A cable chain brings leads and tubes to a moving robot head, and its last link needs a seat on the head's rear.

Measure from the head's flat rear face and from the underside of the chain's upper run. The end link is 25 mm long and 45 mm wide, centred 81.5 mm behind the face. It is screwed down from above by two M4 screws, 9 mm to either side of that centre, away from and toward the head. The head has two M5 threads, 13 mm apart sideways, 16 mm below the chain's underside.

A glue reservoir hangs 9 mm above the seat's level, so stay below that level. Allow 10 N in any direction from the chain, which moves at up to 800 mm/s. We need 30 a year.

A seat square to a wall is what stock angle already offers. I saw a 26 mm slice from 6063-T6 angle, 100 x 50 x 8 mm, and only drill and tap it; at 30 a year a bent or milled bracket would need more work.

The 100 mm leg reaches under the end link, and the 26 mm width supports its 25 mm length. Two M4 threads, 72.5 and 90.5 mm from the head, have the leg's full 8 mm to hold in.

The 50 mm leg hangs down the head's face with two 5.5 mm holes. Its upper edge lies 16 mm above them, so 10 N upward on the chain pulls on the two screws with 10 x 81.5 / 16 = 51 N together. At the corner the shelf sees about 3 MPa. The slice is tumbled and anodised.

The model, in FreeCAD:

```python
"""Chain shelf. A slice of angle, drawn face down."""

import math
import FreeCAD as App
import Part
from FreeCAD import Vector

DOWN = Vector(0, 0, -1)
FRONT = Vector(0, -1, 0)
BOTH = (-1, 1)
CLEAR = {3: 3.4, 4: 4.5, 5: 5.5, 6: 6.6, 8: 9}
BEAM_Z = 1322
BEAM_H = 104
BEAM_TOP = BEAM_Z + BEAM_H / 2
CHAIN_Y = 67.5
CHAIN_H = 20
CHAIN_PITCH = 25
CHAIN_SCREW = 9
CHAIN_BEND = 6
CHAIN_Z = BEAM_TOP + CHAIN_H / 2
CHAIN_HIGH = CHAIN_Z + CHAIN_PITCH / math.sin(math.pi / 2 / CHAIN_BEND)
HEAD_REAR = -14
SHELF_W, SHELF_L, SHELF_DROP, SHELF_T, SHELF_SCREW_X = 26, 100, 50, 8, 6.5
SHELF_Z = CHAIN_HIGH - CHAIN_H / 2
SHELF_SCREW_Z = SHELF_Z - 2 * SHELF_T


def drilled(shape, spots, way, d, depth):
    for spot in spots:
        shape = shape.cut(Part.makeCylinder(d / 2, depth, Vector(*spot), way * -1))
    return shape


def tapped(shape, spots, way, m, depth):
    return drilled(shape, spots, way, m, depth)


profile = Part.makePolygon([
    Vector(-SHELF_W / 2, y, z)
    for y, z in [
        (0, 0),
        (SHELF_L, 0),
        (SHELF_L, SHELF_T),
        (SHELF_T, SHELF_T),
        (SHELF_T, SHELF_DROP),
        (0, SHELF_DROP),
        (0, 0),
    ]
])
shelf = Part.Face(profile).extrude(Vector(SHELF_W, 0, 0))
shelf = drilled(shelf, [(s * SHELF_SCREW_X, 0, SHELF_Z - SHELF_SCREW_Z) for s in BOTH], FRONT, CLEAR[5], SHELF_T)
shelf = tapped(shelf, [(0, CHAIN_Y - HEAD_REAR + s * CHAIN_SCREW, 0) for s in BOTH], DOWN, 4, SHELF_T)

result = shelf
Part.show(result)
```
